A toy drone's battery slides in at the tail. Design its lower case; a lid closes it at z 20.5. Datum: x from the centre line, y toward the nose, z above ground.

- Tunnel: guides at x ±12.55, rails at z 9.9, stop at y 6.05. The tail face slopes from (y -52.6, z 10) to (-55.3, 20.5).
- A cell, 20 mm wide, hangs from the lid to z 12.5, y -50.9 to -5.9, and needs 1 mm to swell.
- Charge board: 22.4 x 9.4 mm, underside z 11.6, y -4.6 to 4.8, 1.6 mm holes at (±2.2, 2.6). Its socket, 7.5 x 2.5, faces the right wall at y 0.1, z 12.4 to 14.9.
- The battery socket's underside is z 14, above those holes. Two pins enter it from the nose at x ±1.27, z 16.
- Belly catch: top z 6.5, nose-side face y -42.2, with a 6.8 mm window ahead of it. The opening above is 11.8 wide. Thumb access is behind y -44.4.
- Release by 3 to 6 N.
- 300,000 a year.

The case must house the cell, locate the charge board and the battery socket, and latch itself, so I mould it in one piece of ABS with 1 mm walls. One slide in the mould forms the gap over the latch and the charge socket's window.

The latch is a tongue under the floor, 11 mm wide, 1.6 thick and 22.4 long. Its barb overlaps the catch by 0.8 mm. Lifting it that far with the thumb at the tip takes about 4 N and strains the root by 0.9 %, which ABS stands repeatedly. The closed floor above stops the tongue before it is overbent. Three ribs reach down below the belly for the thumb, which lifts and draws in one movement.

Inside, the floor's top is at z 11, so the cell has 1.5 mm to swell. Two stepped pegs locate the charge board by its holes and carry the battery socket on their tips. A cross wall keeps cell and charger apart. The nose wall is notched for the pins.

The part in FreeCAD (millimetres):

```python
"""Battery tray."""

import math
import FreeCAD as App
import Part
from FreeCAD import Vector

WALL = 1.0
RIB_DRAFT = 0.6
PASS_D = 1.6
PACK_Y = (-55.3, 6)
PACK_HALF = 12.5
PACK_Z = 10
PACK_LID_Z = 20.5
PACK_HEEL_Y = -52.6
LATCH_Y = (-50.8, -28.4)
LATCH_Z = (6.7, 8.3)
LATCH_HALF = 5.5
CATCH_Y, CATCH_TOP, BARB, BARB_HALF = -42.2, 6.5, 0.8, 3
THUMB_RIBS = ((-45.8, 4.4), (-48, 3.2), (-50.2, 1.8))  # y and lower end; they stand out of the belly, for the thumb to draw the cartridge
SOCKET_SIZE = (7.5, 5.4, 4)
CHARGER = (11.2, -4.6, 4.8)
CHARGER_Z = 11.6
CHARGER_PEGS = ((2.2, 2.6), (-2.2, 2.6))
USB_SIZE = (5.4, 7.5, 2.5)
USB_Y = 0.1
PLUG_PIN_Z = 16
BOARD_THICK = 0.8


def tan(degrees):
    return math.tan(math.radians(degrees))


def blend(first, second, share):
    """The outline that lies so far on the way from one to another."""
    return [a + (b - a) * share for a, b in zip(first, second)]


def ring(outline, z, inset=0.0, r=0):
    """The outline (x0, x1, y0, y1) as a wire at height z, moved inward by inset."""
    x0, x1, y0, y1 = outline
    x0, x1, y0, y1 = x0 + inset, x1 - inset, y0 + inset, y1 - inset
    if not r:
        return Part.makePolygon([Vector(x0, y0, z), Vector(x1, y0, z), Vector(x1, y1, z), Vector(x0, y1, z), Vector(x0, y0, z)])
    r -= inset
    corners = []
    for x, y, start in ((x0 + r, y0 + r, 180), (x1 - r, y0 + r, 270), (x1 - r, y1 - r, 0), (x0 + r, y1 - r, 90)):
        angles = [math.radians(start + turn) for turn in (0, 45, 90)]
        corners.append([Vector(x + r * math.cos(a), y + r * math.sin(a), z) for a in angles])
    edges = []
    for k, corner in enumerate(corners):
        edges += [Part.makeLine(corners[k - 1][2], corner[0]), Part.Arc(*corner).toShape()]
    return Part.Wire(edges)


def stack(*rings):
    return Part.makeLoft(list(rings), True, True)


def taper(outline, z0, z1, draft=RIB_DRAFT, true_at=None):
    """A prism from z0 that narrows toward z1; the outline is true at z0, or at true_at."""
    way, base = math.copysign(tan(draft), z1 - z0), z0 if true_at is None else true_at
    return stack(*(ring(outline, z, (z - base) * way) for z in sorted((z0, z1))))


def block(x0, x1, y0, y1, z0, z1, draft=RIB_DRAFT):
    return taper((x0, x1, y0, y1), z0, z1, draft)


def peg(x, y, d, z0, z1):
    """A boss, d across."""
    return Part.makeCylinder(d / 2, z1 - z0, Vector(x, y, z0))


def along_x(profile, x0, x1):
    """A (y, z) profile from x0 to x1."""
    points = [Vector(x0, y, z) for y, z in profile]
    return Part.Face(Part.makePolygon(points + points[:1])).extrude(Vector(x1 - x0, 0, 0))


def pair(solid):
    """A feature of the right side, and its mirror image."""
    return [solid, solid.mirror(Vector(0, 0, 0), Vector(1, 0, 0))]


def pack_body(inset=0.0):
    """The tray, whose end slants like the tail."""
    outline = (-PACK_HALF, PACK_HALF, *PACK_Y)
    foot = (0.1 - PACK_HALF, PACK_HALF - 0.1, PACK_HEEL_Y, PACK_Y[1] - 0.1)
    return stack(ring(blend(foot, outline, inset / (PACK_LID_Z - PACK_Z)), PACK_Z + inset, inset, 1.5), ring(outline, PACK_LID_Z, inset, 1.5))


def usb_window():
    """The way to the charge socket, in the right wall; the tunnel covers it, so the aircraft can't fly on charge."""
    z = CHARGER_Z + BOARD_THICK
    return block(CHARGER[0], PACK_HALF + 20, USB_Y - USB_SIZE[1] / 2 - 0.2, USB_Y + USB_SIZE[1] / 2 + 0.2, z - 0.1, z + USB_SIZE[2] + 0.1, 0)


def make_battery_tray():
    floor, (tip, root), (under, top), barb_y = PACK_Z + WALL, LATCH_Y, LATCH_Z, CATCH_Y + 0.15
    tray = pack_body().cut(pack_body(WALL))
    # latch: a tongue under the floor on a braced root, with a barb and ribs for the thumb
    features = [
        along_x([(root + 0.5, under), (root + 0.5, top), (tip + 3, top), (tip, top - 0.4), (tip, under)], -LATCH_HALF, LATCH_HALF),
        taper((-LATCH_HALF, LATCH_HALF, root, root + 1.8), PACK_Z + 0.3, under, RIB_DRAFT, true_at=under),
    ]
    features += pair(along_x([(root + 1, under), (root + 1.8, under), (root + 10, PACK_Z + 0.3), (root + 1, PACK_Z + 0.3)], 2.4, 3.6))
    features.append(along_x([(barb_y, under + 0.2), (barb_y, CATCH_TOP - BARB), (barb_y + 0.5, CATCH_TOP - BARB), (barb_y + 3.5, under + 0.2)], -BARB_HALF, BARB_HALF))
    features += [block(-LATCH_HALF, LATCH_HALF, y - 0.6, y + 0.6, under, z) for y, z in THUMB_RIBS]
    # the wall between cell and charger, and pegs that locate the charger and carry the socket
    features.append(block(-PACK_HALF + 0.6, PACK_HALF - 0.6, CHARGER[1] - 1.2, CHARGER[1] - 0.1, floor - 0.3, PLUG_PIN_Z - 0.8))
    for x, y in CHARGER_PEGS:
        features += [peg(x, y, 2.6, floor - 0.3, CHARGER_Z), peg(x, y, PASS_D - 0.1, CHARGER_Z, PLUG_PIN_Z - SOCKET_SIZE[2] / 2)]
    features += [block(x - 0.6, x + 0.6, CHARGER[1] - 0.5, CHARGER[2] + 0.6, floor - 0.3, CHARGER_Z, 0) for x in (-7, 4.6)]
    tray = tray.multiFuse(features).removeSplitter()
    return tray.cut(pack_mouth()).cut(usb_window()).removeSplitter()


def pack_mouth():
    return block(-2.6, 2.6, PACK_Y[1] - 2, PACK_Y[1] + 2, PACK_LID_Z + 1, PLUG_PIN_Z - 1.2)


result = make_battery_tray()
Part.show(result)
```
